The rear half of a toy boxer's helmet closes the head and, with the front half, holds it rigidly in the torso's collar; 100,000 a year. Heights are from the waist pin and depths from the seam between the halves, in mm: the front half is a crown of 15 radius centred at height 66.8, tapering to a chin 11 wide at 50.4, with a 4.9 mm boss for a 2.3 × 8 screw that reaches 2.5 across the seam at height 68, while the collar is 1.5 thick with its top at 50.2 and an opening 9.2 wide and 7.6 deep behind the seam. The collar is in two halves, which part 5 behind the helmet's seam and close round the neck. A hand may push the head forward with 25 N, and when the boxer lies folded the head must fit between two towers 34.6 apart, with a deck 18.5 behind the seam.

A head that never turns can be trapped instead of fastened. The neck is square-sided, 9 mm wide and 7.5 deep on this half, so it can't rotate in the collar. A flange 13 mm wide lies 0.2 mm under the collar and keeps it from pulling out.

The hand's 25 N acts about 17 mm above the collar, some 420 N mm. If this half's neck took it alone, with walls near 1.5 mm, the stress would be about 12 MPa, which ABS bears easily.

One screw closes the halves. The front's boss enters a socket 1.5 mm deep, from 1 to 2.5 mm behind the seam, which lines them up, and the screw's head sits at the bottom of a well with 1.5 mm under it.

The shell is hollow toward the seam and moulded on a plain core. Ear pads bring the width to 31.9 mm, leaving 1.3 mm to each tower. Crests, brow band and nape ribs are styling, shaped to leave the mould rearward.

CAD program (build123d, mm):

```python
"""Helmet back."""

import math
from itertools import combinations, permutations
from build123d import *

WALL = 1.5
INSERT_WALL = 1.15
DRAFT = 1
PIN_DRAFT = 0.7
SLOPE = math.tan(math.radians(DRAFT))
BOSS_D = 5
CLEAR_D = 2.5
WELL_D = 5.2
COLLAR_Z = 50.2
TORSO_BOSS_END = 2.5
BACK_DEPTH = 10
HEAD_Z = 66.8
HEAD_R = 15
CHIN_Z = 50.4
JAW = [(CHIN_Z, 5.6, 13.1, 8), (54, 9.9, 13.6, 10.5), (58.5, 13.2, 14.2, 13.3), (63.5, 15.1, 15.1, 15.2), (68.6, 15.3, 15.3, 15.4)]
FACE = [(54, 11.4, 11.8), (61, 13.4, 13.1), (67, 14.3, 14), (73, 13.4, 13)]  # the visor's surface
VISOR = [(1.3, 59.7), (1.9, 56.7), (5.2, 56.8), (7.2, 58.4), (7.3, 60.2), (8.6, 63), (11.2, 66.4), (11.5, 70.2), (3.6, 69.5), (2.4, 67.7)]
VISOR_BACK = 5.5
CRESTS = [(0.6, [(5.2, 70.6), (8.8, 77), (8.8, 85)]), (1.2, [(3.6, 72.3), (4.3, 77), (4.3, 85)]), (1.75, [(3, 75.6), (4.4, 76.6), (5, 79.4), (5, 86)]),
          (2.3, [(1.6, 79.4), (5.7, 80.8), (5.7, 86)])]  # height over the crown, outline
BROW_BAND = [(10.5, 69), (14, 68.3), (17.5, 69.4), (17.5, 78)]
EAR, EAR_DEPTHS = [(14.9, 61), (15.95, 64), (15.95, 68.6), (14.7, 72.6)], (1.2, 2.8)
NAPE_RIBS, NAPE_RIB_Z, NAPE_RIB_PITCH = 3, 55.2, 1.8
NECK_HALF, NECK_DEPTHS, HEAD_SCREW = 4.5, (2.5, 7.5), (0, 68)
FRONT = Plane.XZ
SIDE = Plane.YZ
BACK = Plane((0, 0, 0), x_dir=(-1, 0, 0), z_dir=(0, 1, 0))
SIDES = (1, -1)  # the robot's left (+x) and right


def polar(r, angle, about=(0, 0)):
    return about[0] + r * math.cos(math.radians(angle)), about[1] + r * math.sin(math.radians(angle))


def flipped(points, side=-1):
    return [(side * p[0], *p[1:]) for p in points]


def both(points):
    """A half outline, and its mirror image after it."""
    return list(points) + flipped(points)[::-1]


def rect(x0, x1, y0, y1, r=0):
    return [(x0, y0, r), (x1, y0, r), (x1, y1, r), (x0, y1, r)]


def contour(points, inset=0.0):
    """The closed outline through corners (x, y) or (x, y, radius), moved inward by inset."""
    corners = [Vector(p[0], p[1]) for p in points]
    sense = math.copysign(1, sum(a.cross(b).Z for a, b in zip(corners, corners[1:] + corners[:1])))
    runs = []
    for k, (point, corner) in enumerate(zip(points, corners)):
        come, go = (corner - corners[k - 1]).normalized(), (corners[(k + 1) % len(corners)] - corner).normalized()
        corner += Vector(0, 0, sense).cross(come + go) * (inset / (1 + come.dot(go)))
        if len(point) > 2 and point[2]:
            turn = math.atan2(come.cross(go).Z, come.dot(go))
            r = max(point[2] - inset * sense * math.copysign(1, turn), 0.2)
            reach = r * math.tan(abs(turn) / 2)
            runs.append([corner - come * reach, corner + (go - come).normalized() * (r / math.cos(turn / 2) - r), corner + go * reach])
        else:
            runs.append([corner])
    edges = []
    for run, after in zip(runs, runs[1:] + runs[:1]):
        edges += [Edge.make_three_point_arc(*run)] if len(run) > 1 else []
        edges.append(Edge.make_line(run[-1], after[0]))
    return Wire(edges)


def prism(plane, points, start, end, draft=DRAFT, inset=0.0):
    """The outline at height start, narrowing by the draft up or down to end."""
    foot = plane.offset(start).location * contour(points, inset)
    if not draft:
        return Solid.extrude(Face(foot), plane.z_dir * (end - start))
    tip = plane.offset(end).location * contour(points, inset + abs(end - start) * math.tan(math.radians(draft)))
    return Solid.make_loft([foot, tip], ruled=True)


def peg(plane, at, d, start, end, draft=PIN_DRAFT):
    """A round of diameter d at height start, narrowing by the draft up or down to end."""
    foot = Plane(plane.from_local_coords((at[0], at[1], start)), x_dir=plane.x_dir, z_dir=plane.z_dir * math.copysign(1, end - start))
    height = abs(end - start)
    if not draft:
        return Solid.make_cylinder(d / 2, height, foot)
    return Solid.make_cone(d / 2, d / 2 - height * math.tan(math.radians(draft)), height, foot)


def faceted(plane, points, wall=0.0, base=0.0):
    """The convex body under the points (x, y, height), with drafted sides down to base. With wall: the room inside it, open below."""
    points = [Vector(*p) for p in points]
    facets = []
    for a, b, c in combinations(points, 3):
        n = (b - a).cross(c - a)
        if abs(n.Z) > 0.05 * n.length + 1e-9:
            n = n.normalized() * math.copysign(1, n.Z)
            if all(n.dot(p - a) < 1e-6 for p in points):
                facets.append((n, n.dot(a) - wall))
    for a, b in permutations(points, 2):
        n = Vector(b.Y - a.Y, a.X - b.X)
        if n.length > 1e-6 and all(n.dot(p - a) < 1e-6 for p in points):
            n = (n.normalized() + Vector(0, 0, SLOPE)).normalized()
            facets.append((n, n.dot(Vector(a.X, a.Y, base)) - wall))
    facets.append((Vector(0, 0, -1), bool(wall) - base))
    facets = [f for k, f in enumerate(facets) if all((f[0] - g[0]).length > 1e-6 for g in facets[:k])]
    faces = []
    for n, d in facets:
        ring = [Plane(n * d, z_dir=n).from_local_coords(polar(500, 90 * k)) for k in range(4)]
        for m, e in (f for f in facets if f[0] is not n):
            sides, ring = [(p, m.dot(p) - e) for p in ring], []
            for (p, s), (q, t) in zip(sides, sides[1:] + sides[:1]):
                ring += [p] * (s < 1e-7) + ([p + (q - p) * (s / (s - t))] if min(s, t) < -1e-7 and max(s, t) > 1e-7 else [])
        if len(ring) > 2:
            faces.append(Face(Wire.make_polygon(ring)))
    return plane.location * Solid(Shell(faces))


def cut(*tools):
    add(list(tools), mode=Mode.SUBTRACT)


def join(*bodies):
    add(list(bodies))


def back_well(at, grow=0.0):
    return peg(BACK, at, WELL_D - 0.4 + 2 * grow, TORSO_BOSS_END + WALL - grow, HEAD_R + 3, -0.6)


def screw_seat(at):
    """A screw's way through a back half: its well, its hole, and the socket for the front half's boss."""
    return [back_well(at), peg(BACK, at, BOSS_D + 0.1, 0, TORSO_BOSS_END, 0), peg(BACK, at, CLEAR_D, 1, BACK_DEPTH, 0)]


def swept(plane, rows, wall=0.0):
    """A smooth body through half ellipses (height, half width, depth), which reach a little past the seam."""
    sections = []
    for z, half, depth in rows:
        ellipse = [((half - wall) * c, z, (depth - wall + 0.4) * s - 0.4) for c, s in (polar(1, a) for a in range(-15, 196, 15))]
        points = [plane.from_local_coords(p) for p in ellipse]
        sections.append(Wire([Edge.make_spline(points), Edge.make_line(points[-1], points[0])]))
    return Solid.make_loft(sections)


def dome(plane, grow=0.0):
    return Solid.make_sphere(HEAD_R + grow, plane.shift_origin(plane.from_local_coords((0, HEAD_Z, 0))).offset(-0.3), angle1=-10)


def jaw(plane):
    return [(z, half, depths[plane is BACK]) for z, half, *depths in JAW]


def visor_seat(grow=0.0):
    """The recess that the visor lies in; grown, the wall behind it."""
    outline = both(VISOR[1:-1] if grow else VISOR)
    return prism(FRONT, outline, VISOR_BACK - grow, 18, -DRAFT, -grow) - swept(FRONT, FACE, INSERT_WALL + grow)


def under_chin(z):
    """What lies under the helmet's floor, which rises from the seam with the draft."""
    return prism(SIDE, both([(20, z + 20 * SLOPE), (20, 40)]) + [(0, z)], -20, 20, 0)


def skull_room(plane, wall):
    """The room inside a helmet half and its neck."""
    (_, half, depth), *rows = jaw(plane)[:-1]
    neck = prism(plane, rect(wall - NECK_HALF, NECK_HALF - wall, COLLAR_Z - 3.2 + wall, 56), -1, NECK_DEPTHS[plane is BACK] - wall * 0.85)
    room = dome(plane, -wall) + swept(plane, [(CHIN_Z + wall, half + wall, depth), *rows], 1.35 * wall) - under_chin(CHIN_Z + wall + 0.02)
    return [neck, room if plane is BACK else room - visor_seat(0.8 * wall)]


def helmet_half(plane):
    """What both halves have: crown, jaw, brow band, ear pads, crests, and the neck with the flange that the collar traps."""
    under = COLLAR_Z - WALL - 0.2
    neck = [(NECK_HALF + 2, under - 1.6), (NECK_HALF + 2, under), (NECK_HALF, under), (NECK_HALF, CHIN_Z + 1)]
    join(dome(plane), swept(plane, jaw(plane)))
    cut(under_chin(CHIN_Z))
    join(Pos(0, 0, -1.6) * dome(plane, 0.95) & prism(plane, both(BROW_BAND), 0, 18))
    ear = [(x, z, EAR_DEPTHS[plane is BACK]) for x, z in EAR] + [(12.4, z, 2 * EAR_DEPTHS[plane is BACK]) for z in (60.5, 73)]
    join(*(faceted(plane, flipped(ear, side)) for side in SIDES))
    for height, outline in CRESTS:
        join(dome(plane, height) & prism(plane, both(outline), 0, 18, 3))
    join(prism(plane, both(neck), 0, NECK_DEPTHS[plane is BACK], 0.6))
    cut(prism(plane, rect(-30, 30, 40, 90), 0, -10, 0))


with BuildPart() as part:
    helmet_half(BACK)
    # ribs under the ears
    for z in (NAPE_RIB_Z + k * NAPE_RIB_PITCH for k in range(NAPE_RIBS)):
        join(*(swept(BACK, jaw(BACK), -0.6) & prism(BACK, rect(side * 8, side * 17, z - 0.6, z + 0.6), 0, 14) for side in SIDES))
    # the hollow and the screw's tower
    cut(*skull_room(BACK, WALL))
    join(peg(BACK, HEAD_SCREW, WELL_D + 2.2, 1, HEAD_R - 1.2, -0.6))
    cut(*screw_seat(HEAD_SCREW))

result = part.part
```
